This plate closes the bottom of a vacuum trap and carries its cooled insides. Datum: centre of the top face, z up, in mm.

- Seal: ISO160 centring ring, seat 153 outside and 4.5 deep. A ring 172/183 across, as thick as the seal's web, backs the 216 flange above.
- Twelve M6 screws rise through it on a 192 circle, first at 15°, each at 5 N·m.
- A 7.5 pin at −60° on that circle must enter its own hole and no other.
- Water tubes, 6.35 × 0.9, stand at (±30, 0), seated 1 deep. Under each comes a socket with an 11.5 bore and a 25 foot, seated 1 deep.
- M4 rods at (±30, ±36) enter 6 from above; M5 screws at (±59, ±30) enter 6.3 from below.
- Vacuum above, water at 5 bar, 150 °C bakes, ammonia and hydrogen chloride. Keep it light.
- 200 a year.

Everything inside the seal must hold vacuum, so the threads are blind, and they set the thickness. An M4 thread 7.5 deep needs a 9 mm drilling; 12 mm of plate leaves a 3 mm floor. The M5 holes from below leave 2.7 mm.

Outside 172 mm no thread needs that depth, so the rim drops to 4 mm and saves about 0.85 kg. The backing ring makes this possible: a dry screw's 4.2 kN acts 4.5 mm beyond it, giving 4200 × 4.5 / (48 × 4² / 6) ≈ 150 MPa.

Screw holes are 7 mm and the pin's is 8 mm, so the 7.5 mm pin enters only one.

Under each tube the socket's bore stops 2 mm below the top face. That thin lip lets the weld fuse right through, with no crevice between water and vacuum.

It is 304 plate, turned on both sides and drilled in a jig. The seal side is cut last, so that clamping can't mark it.

CAD program (build123d, mm):

```python
"""Base."""

from math import cos, radians, sin
from build123d import *

SEAT_D, SEAT_DEPTH, GROOVE_BORE = 153, 4.5, 143
FLANGE_D = 216
HUB_D = 172
EDGE = 0.5
BASE_T, RIM_T = 12, 4
ROD_TAPPING, LEG_TAPPING = (7.5, 9), (8, 9.3)  # depths of thread and drill
BOLT_CIRCLE = 192
BOLTS = 12
BOLT_START = 15
BOLT_HOLE = 7
PIN_ANGLE = -60
PIN_HOLE = 8
WELD_PLAY = 0.3
WELD_BEAD = 1.5
WELD_SEAT = 1
WELD_LIP = 2
TUBE_D, TUBE_WALL, TUBE_HOLE = 6.35, 0.9, 6.5
LOOP_X = 30
PIPE_CORE = 11.5
SOCKET_D = 22
SOCKET_FOOT_D = SOCKET_D + 2 * WELD_BEAD
ROD_X = 30
ROD_Y = 36
ROD_D = 4
LEG_SCREW_X = 59
LEG_SCREW_Y = 30
LEG_SCREW_D = 5
COARSE = {3: 0.5, 4: 0.7, 5: 0.8, 6: 1, 10: 1.5}
UP, DOWN = (Align.CENTER, Align.CENTER, Align.MIN), (Align.CENTER, Align.CENTER, Align.MAX)
OVER = Rot(X=180)
CORNERS = [(-1, -1), (1, -1), (-1, 1), (1, 1)]
RODS = [(i * ROD_X, j * ROD_Y) for i, j in CORNERS]
LEG_SCREWS = [(i * LEG_SCREW_X, j * LEG_SCREW_Y) for i, j in CORNERS]
LOOP_LEGS = [(-LOOP_X, 0), (LOOP_X, 0)]


def polar(diameter, angle):
    return diameter / 2 * cos(radians(angle)), diameter / 2 * sin(radians(angle))


BOLT_PLACES = [polar(BOLT_CIRCLE, BOLT_START + k * 360 / BOLTS) for k in range(BOLTS)]
PIN_PLACE = polar(BOLT_CIRCLE, PIN_ANGLE)


def rims(builder, diameter):
    """The circular edges of one diameter, lowest first."""
    return builder.edges().filter_by(GeomType.CIRCLE).filter_by(lambda e: abs(2 * e.radius - diameter) < 0.01).sort_by(Axis.Z)


def make_ring(outside, bore, height):
    """A plain ring standing on z = 0; here it cuts the seal's seat."""
    with BuildPart() as ring:
        Cylinder(outside / 2, height, align=UP)
        Hole(bore / 2)
    return ring.part


with BuildPart() as base:
    Cylinder(FLANGE_D / 2, RIM_T, align=DOWN)
    Cylinder(HUB_D / 2, BASE_T, align=DOWN)
    chamfer([*rims(base, FLANGE_D), rims(base, HUB_D)[0]], EDGE)
    with Locations((0, 0, -SEAT_DEPTH)):
        add(make_ring(SEAT_D, GROOVE_BORE, SEAT_DEPTH), mode=Mode.SUBTRACT)
    with Locations(BOLT_PLACES):
        Hole(BOLT_HOLE / 2)
    with Locations(PIN_PLACE):
        Hole(PIN_HOLE / 2)
    with Locations(LOOP_LEGS):
        CounterBoreHole(TUBE_D / 2 - TUBE_WALL, TUBE_HOLE / 2, WELD_SEAT)
    with Locations(Pos(0, 0, -BASE_T) * OVER), Locations(LOOP_LEGS):  # seats for the sockets, and a thin lip for each of the loop's welds
        CounterBoreHole(PIPE_CORE / 2, (SOCKET_FOOT_D + WELD_PLAY) / 2, WELD_SEAT, BASE_T - WELD_LIP)
    with Locations(RODS):
        CounterBoreHole((ROD_D - COARSE[ROD_D]) / 2, ROD_D / 2, *ROD_TAPPING)  # blind
    with Locations(Pos(0, 0, -BASE_T) * OVER), Locations(LEG_SCREWS):
        CounterBoreHole((LEG_SCREW_D - COARSE[LEG_SCREW_D]) / 2, LEG_SCREW_D / 2, *LEG_TAPPING)  # blind

result = base.part
```
